Design the piece that hangs a small gripper from a robot bracket and brings in its air at up to 8 bar; a sideways pull at the jaws puts 2.8 N m on it at the bracket face. Upward from the housing's top face it passes a 4 mm lid with an 11 mm hole, which must hold it against turning, then a bracket with a 10.5 mm hole and an M10 × 1 nut, together up to 12 mm thick, and ends in a port for an M5 hose fitting with 5.5 mm of engaged thread. Downward it closes a 14 mm bore, whose mouth widens at 30° a side in a cone 0.9 mm deep, with a 12 × 1 mm O-ring, and stops a piston 3 mm below the face, where the piston's crown, 8 mm across, rises another 2.2 mm; 2,000 a year.

Everything here is round and on one axis, so I turn it from free-cutting steel 11SMnPb30 and blacken it. The M10 × 1 end stands 14.5 mm above the lid, enough for bracket and nut. Its thread relief is 8.5 mm across with a 4.2 mm airway: 2,800 N mm on 57 mm³ gives about 50 MPa if the relief takes the whole moment. The M5 port is 7.5 mm deep and ends well above that relief.

A knurled 11.03 mm neck presses into the lid. Below it, a conical collar sits in the bore's mouth and starts 0.08 mm proud, so the lid clamps it instead of closing on the housing first.

The plug is 13.95 mm across and 3 mm long. Its O-ring groove of 12.4 mm squeezes the 1 mm cord by 20%. A recess of 9 mm, 2.5 mm deep, clears the piston's crown and lets air reach the piston while it rests on the plug.

CAD program (OpenSCAD, mm):

```openscad
// Stem. z = 0 is the top of the plug's collar, which the cap clamps into the bore's cone.

$fn = 96;

EDGE = 0.3;  // broken edges and lead-ins
BORE_D = 14;  // H7 once anodised
BORE_HONED_D = BORE_D + 0.03;  // honed to Ra 0.2 before anodising
BORE_LEAD = 0.9;  // a cone that leads the seals in and seats the stem's collar
LEAD_ANGLE = 30;
CAP_T = 4;
STEM_D = 10;
STEM_L = 14.5;
STEM_CHAMFER = 0.7;
RELIEF_D = 8.5;
RELIEF_W = 1.6;
CAP_HOLE_D = 11;
NECK_D = CAP_HOLE_D + 0.03;  // knurled and pressed into the cap
PLUG_D = BORE_D - 0.05;  // pilots the cap in the bore
PLUG_L = 3;
COLLAR_LAND = 0.2;  // the rim of the plug's conical collar
COLLAR_PROUD = 0.08;  // so that the cap's screws clamp the collar in its seat
PLUG_RECESS_D = 9;  // takes the piston's crown, and lets the air onto the piston at home
PLUG_RECESS = 2.5;
PORT_D = 5;
PORT_DEPTH = 7.5;
AIRWAY_D = 4.2;
ORING_GROOVE_D = 12.4;  // 20% squeeze
ORING_GROOVE_W = 1.3;
ORING_LAND = 0.6;  // under the groove
LEAD_SLOPE = 2 * tan(LEAD_ANGLE);  // on the diameter
COLLAR_D = BORE_HONED_D + (BORE_LEAD + COLLAR_PROUD - COLLAR_LAND) * LEAD_SLOPE;
COLLAR_L = COLLAR_LAND + (COLLAR_D - PLUG_D) / LEAD_SLOPE;
eps = 0.01;

// The chamfer at a hole's mouth, to subtract: the face is z = 0, the hole runs down.
module lead_in(d, size = EDGE) {
    translate([0, 0, -size])
        cylinder(h = size + eps, r1 = d / 2, r2 = d / 2 + size + eps);
}

top = CAP_T + STEM_L;
groove_z = ORING_LAND - PLUG_L;

module body() {
    rotate_extrude()
        polygon([
            [0, -PLUG_L],
            // plug
            [PLUG_D / 2 - EDGE, -PLUG_L],
            [PLUG_D / 2, -PLUG_L + EDGE],
            // O-ring groove
            [PLUG_D / 2, groove_z],
            [ORING_GROOVE_D / 2, groove_z],
            [ORING_GROOVE_D / 2, groove_z + ORING_GROOVE_W],
            [PLUG_D / 2, groove_z + ORING_GROOVE_W],
            // collar
            [PLUG_D / 2, -COLLAR_L],
            [COLLAR_D / 2, -COLLAR_LAND],
            [COLLAR_D / 2, 0],
            // neck
            [NECK_D / 2, 0],
            [NECK_D / 2, CAP_T - EDGE],
            [NECK_D / 2 - EDGE, CAP_T],
            // relief
            [RELIEF_D / 2, CAP_T],
            [RELIEF_D / 2, CAP_T + RELIEF_W],
            // stem
            [STEM_D / 2, CAP_T + RELIEF_W],
            [STEM_D / 2, top - STEM_CHAMFER],
            [STEM_D / 2 - STEM_CHAMFER, top],
            [0, top]
        ]);
}

difference() {
    body();

    // M5 air port, airway and recess
    translate([0, 0, -PLUG_L - eps])
        cylinder(h = PLUG_L + top + 2 * eps, d = AIRWAY_D);
    translate([0, 0, top - PORT_DEPTH])
        cylinder(h = PORT_DEPTH + eps, d = PORT_D);
    translate([0, 0, top])
        lead_in(PORT_D, EDGE / 2);
    translate([0, 0, -PLUG_L - eps])
        cylinder(h = PLUG_RECESS + eps, d = PLUG_RECESS_D);
}
```
